A floor-cleaning robot has a U-shaped pull handle that slides up behind its rear wall. Two identical beams, 100 mm apart in height, guide its legs and tie the wall to the side frames. Design the beam.

Datum: the wall's rear face, the centreline, and the beam's top level.

- Handle legs: 18 mm behind the wall, 72 mm either side of centre, in bushes of 18 mm outside diameter.
- Wall: 150 mm to each side; M4 threads at ±35 mm, 16 mm down.
- Side frames: outer faces at ±200 mm, rear edges 39 mm ahead of the wall face; M4 threads 46 and 58 mm ahead of the wall face, 16 mm down.
- Room behind the wall: 37 mm at ±78, 20 mm at ±150, 4 mm at ±193.
- A tank tray ends 29 mm ahead of the wall face.
- Towing puts up to 430 N horizontally on one beam, shared by both legs.
- Damp indoor air; 4,000 a year.

The load lies in the plane of the beam, so a flat sheet carries it well. I cut the beam from 3 mm S235 by laser, bend it and powder coat it, which needs no special tool at 4,000 a year.

Three flanges turn down. The middle one, 100 mm wide, lies on the wall's rear face. The other two reach forward along the outside of the side frames. All the screws then go in from outside, 16 mm below the top.

The plate steps round the wall's edge and reaches 27 mm ahead of its rear face, which leaves 2 mm to the tank tray. Behind the wall it reaches 35 mm at the handle and tapers toward the sides, to follow the room there.

Each 18 mm bush hole keeps 8 mm of steel behind it. Half the load, 215 N, on two sections of 8 × 3 mm is 4.5 MPa. Bending counts for more. If the side frames take the whole load, each holds 215 N, 48 mm from the step at the wall's edge, where the sheet is only 15.8 mm wide: 215 × 48 / (3 × 15.8² / 6) = 83 MPa, about a third of the 235 MPa at which S235 yields. The holes are reamed for the pressed bushes.

The model, in build123d:

```python
"""Rod beam. Two of them guide the pull rod and tie the rear wall to the side frames. The top lies on z = 0 and the wall's rear face on x = 224; x runs to the rear."""

import math
from build123d import *

PLATE_T = 3
SHEET = 2
SIDE_Y = 200
REAR_X = 224
M4_CLEAR = 4.5
PULL_X = 242
PULL_Y = 72
PULL_BUSH = 16
BEAM_SCREW_DROP = 16
BEAM_END_X = (166, 178)
BEAM_WALL_Y = (-35, 35)
REAR_WALL_HALF = 150
TANK_X1 = 192
TRAY_OVER = 3
TRAY_X1 = TANK_X1 + TRAY_OVER


def tan(degrees):
    return math.tan(math.radians(degrees))


def rod(start, way, d, length, taper=0.0):
    """A cylinder, or a cone that narrows by the taper (degrees a side), from a point along a direction."""
    place = Plane(origin=start, z_dir=way)
    return Solid.make_cone(d / 2, d / 2 - length * tan(taper), length, place) if taper else Solid.make_cylinder(d / 2, length, place)


def rounded_outline(corners):
    """A face from corners (u, v) or (u, v, radius)."""
    face = Face(Wire.make_polygon([c[:2] for c in corners]))
    for u, v, r in (c for c in corners if len(c) > 2):
        face = face.fillet_2d(r, [face.vertices().sort_by_distance((u, v, 0))[0]])
    return face


def prism(corners, plane, z0, z1):
    return Solid.extrude(plane.offset(z0) * rounded_outline(corners), plane.z_dir * (z1 - z0))


def flange(root, out, up, width, leg, t=SHEET, angle=90, inner=None):
    """A bend, of inner radius t if none is given, and a straight leg. root: the middle of the plate's edge, on the face outside the bend."""
    plane, inner = Plane(root, out, Vector(out).cross(Vector(up))), inner or t
    outer = inner + t
    arc = lambda r, a: Vector(r * math.sin(math.radians(a)), outer - r * math.cos(math.radians(a)))
    way = Vector(math.cos(math.radians(angle)), math.sin(math.radians(angle))) * leg
    corners = [arc(outer, angle), arc(outer, angle) + way, arc(inner, angle) + way, arc(inner, angle)]
    edges = [Edge.make_three_point_arc(*[arc(r, a) for a in (0, angle / 2, angle)]) for r in (inner, outer)]
    edges += [Edge.make_line(a, b) for a, b in [*zip(corners, corners[1:]), (arc(inner, 0), arc(outer, 0))]]
    return Solid.extrude(plane.offset(-width / 2) * Face(Wire(edges)), plane.z_dir * width)


def holes(points, way, d, depth=6.0):
    """Cuts holes into the piece in hand, each reaching the depth to both sides of its point."""
    add([rod(Vector(p) - Vector(way).normalized() * depth, way, d, 2 * depth) for p in points], mode=Mode.SUBTRACT)


X, Y, Z = Vector(1, 0, 0), Vector(0, 1, 0), Vector(0, 0, 1)

t, end, x0, x1 = PLATE_T, SIDE_Y - PLATE_T, TRAY_X1 + 2, REAR_X - 4
front, behind = REAR_X + 2 * t, REAR_X + 0.6
half = [(front, 54), (behind, 54), (behind, REAR_WALL_HALF + 2, 2), (x0, 172, 6), (x0, end), (x1, end), (x1, end - 4), (x1 + 6, end - 4), (242, REAR_WALL_HALF), (259, PULL_Y + 6, 20)]
cheek = [(BEAM_END_X[0] - 7, -2 * t, 3), (x1, -2 * t), (x1, -26, 3), (BEAM_END_X[0] - 7, -26, 3)]
with BuildPart() as beam:
    add(prism([*half, *[(c[0], -c[1], *c[2:]) for c in half[::-1]]], Plane.XY, -t, 0))
    add(flange((front, 0, 0), -X, -Z, 100, 20, t))
    for side in (-1, 1):
        add(flange(((x0 + x1) / 2, side * end, 0), Y * side, -Z, x1 - x0, 1, t))
        add(prism(cheek, Plane.XZ, side * SIDE_Y, side * (SIDE_Y + t)))
    holes([(PULL_X, side * PULL_Y, 0) for side in (-1, 1)], Z, PULL_BUSH + 2)
    holes([(REAR_X, y, -BEAM_SCREW_DROP) for y in BEAM_WALL_Y], X, M4_CLEAR)
    holes([(x, side * SIDE_Y, -BEAM_SCREW_DROP) for x in BEAM_END_X for side in (-1, 1)], Y, M4_CLEAR)

result = beam.part
```
